A phone clip sticks out of the far edge of a drone handset. Its fixed half holds one side of the phone, carries its weight, and guides the moving half. Phones are 58 to 78 mm wide and weigh up to 250 g.
Distances run outward from the case's edge, heights from its seam. Two 2 mm screws stand at −13, 6.2 mm to each side. The case leaves an opening 22.4 mm wide and 9.2 mm high. The moving half has a tongue 26 mm wide and 6.9 mm high that reaches back to 9 mm. Its jaw's face stands at 82 when shut and moves out 30, pulled by a spring with up to 10.8 N. Each jaw carries a pad 24 × 8 × 2 mm, and shut pads must leave 52 mm. A flat cover closes the underside from 5 to 75. It is a toy for outdoors; 50,000 a year.

Shut pads 52 mm apart put my jaw's face at 26 mm from the case. The jaw rises 21 mm above the phone's bed, with its top edge toward the handset rounded by 10 mm.

Everything is hollow and open underneath, so one straight pull releases the ABS moulding. Walls are 1.8 mm. A body 30 mm wide leaves a channel for the tongue with 0.2 mm at each side and above it, and the bed lies 9 mm above the seam.

The weak place is the neck, 22 mm wide, where it leaves the case. The centre of a 78 mm phone hangs 67 mm out, which makes 2.45 × 67 = 164 N mm. I keep the neck's side walls at the full height of 9 mm, as two cheeks beside the screws. Alone they have a modulus of 2 × 1.8 × 9²/6 = 49 mm³, so the stress is about 3.4 MPa and leaves room for rough handling. The screws sit between the cheeks on a 1.8 mm floor, open from above for the driver.

CAD program (CadQuery, mm):

```python
"""Clip base. y runs outward and z up, with the case's edge at y = 75 and its seam at z = 22."""

import math
import cadquery as cq
from cadquery.selectors import BoxSelector, NearestToPointSelector, StringSyntaxSelector

DRAFT = 0.7
SHUT_DRAFT = 3
CORNER_R = 0.8
CLEAR = 2.3
HAND_SEAM = 22
HAND_FAR = 75
CLIP_WIDE = 30
CLIP_WALL = 1.8
CLIP_ROOF = 31
CLIP_NECK = 22
CLIP_FROM = 80
CLIP_MOUTH = 150
CLIP_END = 163
NEAR_JAW = (101, 52)
CLIP_SCREWS = ((-6.2, 62), (6.2, 62))


def tan(degrees):
    return math.tan(math.radians(degrees))


def clip_block(wide, first, last, top, root=HAND_SEAM):
    """A block of the phone clip, wide across and from first to last at its root."""
    return (
        cq.Workplane("XY", origin=(0, (first + last) / 2, root))
        .rect(wide, last - first)
        .extrude(top - root, taper=DRAFT)
    )


def near_jaw(wall):
    first, last, top = CLIP_FROM + wall, NEAR_JAW[0] - wall, NEAR_JAW[1] - wall
    lean = (top - HAND_SEAM) * tan(DRAFT)
    return (
        cq.Workplane("YZ", origin=(-CLIP_WIDE, 0, 0))
        .polyline([(first, HAND_SEAM), (last, HAND_SEAM), (last - lean, top), (first + lean, top)])
        .close()
        .extrude(2 * CLIP_WIDE)
        .edges(NearestToPointSelector((0, first, top)))
        .fillet(10 - wall)
        .intersect(clip_block(CLIP_WIDE - 2 * wall, first - 5, last + 5, top + 1))
    )


def clip_hollows():
    """Under the clip's neck and jaw, and the channel for the tongue."""
    roof = CLIP_ROOF - CLIP_WALL
    # rounded at all outside edges but those in the parting
    outside = (
        StringSyntaxSelector("not(|X or <Z)")
        + NearestToPointSelector((0, NEAR_JAW[0] - CLIP_WALL, NEAR_JAW[1] - CLIP_WALL))
        + NearestToPointSelector((0, CLIP_MOUTH + 2, roof))
    )
    jaw = (
        near_jaw(CLIP_WALL)
        .union(clip_block(CLIP_WIDE - 2 * CLIP_WALL, CLIP_FROM + CLIP_WALL, CLIP_MOUTH + 2, roof))
        .edges(outside)
        .fillet(CORNER_R)
    )
    neck = (
        clip_block(CLIP_NECK - 2 * CLIP_WALL, HAND_FAR - 5 + CLIP_WALL, CLIP_FROM, roof)
        .edges("not <Z")
        .fillet(CORNER_R)
    )
    return jaw, neck


def past_mouth():
    return (
        cq.Workplane("YZ", origin=(-2 * CLIP_WIDE, 0, 0))
        .polyline([
            (CLIP_MOUTH, HAND_SEAM),
            (CLIP_END + 20, HAND_SEAM),
            (CLIP_END + 20, HAND_SEAM + 50),
            (CLIP_MOUTH - 50 * tan(SHUT_DRAFT), HAND_SEAM + 50),
        ])
        .close()
        .extrude(4 * CLIP_WIDE)
    )


# the screws sit between two cheeks, which carry the phone's weight into the case
deep = CLIP_ROOF + 1 - HAND_SEAM - CLIP_WALL
grow = deep * tan(DRAFT)
screw_pocket = (
    cq.Workplane(cq.Plane((0, HAND_FAR - 15, CLIP_ROOF + 1), (1, 0, 0), (0, 0, -1)))
    .rect(CLIP_NECK - 2 * CLIP_WALL - 0.2 + 2 * grow, 20 + 2 * grow)
    .extrude(deep, taper=DRAFT)
)

screw_holes = (
    cq.Workplane("XY", origin=(0, 0, HAND_SEAM))
    .pushPoints(CLIP_SCREWS)
    .circle(CLEAR / 2)
    .extrude(CLIP_WALL)
)

# the sharp inside corners: in the screw pocket, around the neck, and at the foot of the jaw
inside = (
    BoxSelector((-10, 60, HAND_SEAM + 1), (10, 71, CLIP_ROOF - 1))
    + BoxSelector((-12, CLIP_FROM - 1, HAND_SEAM + 1), (12, CLIP_FROM + 1, CLIP_ROOF + 1))
    + BoxSelector((-1, NEAR_JAW[0] - 1, CLIP_ROOF - 1), (1, NEAR_JAW[0] + 1, CLIP_ROOF + 1))
)

base = (
    near_jaw(0)
    .union(clip_block(CLIP_WIDE, CLIP_FROM, CLIP_MOUTH, CLIP_ROOF))
    .union(clip_block(CLIP_NECK, CLIP_SCREWS[0][1] - 4, CLIP_FROM + 1, CLIP_ROOF))
    .cut(screw_pocket)
    .edges(inside)
    .fillet(CORNER_R)
)

for hollow in clip_hollows():
    base = base.cut(hollow)

result = base.cut(past_mouth()).cut(screw_holes)
```
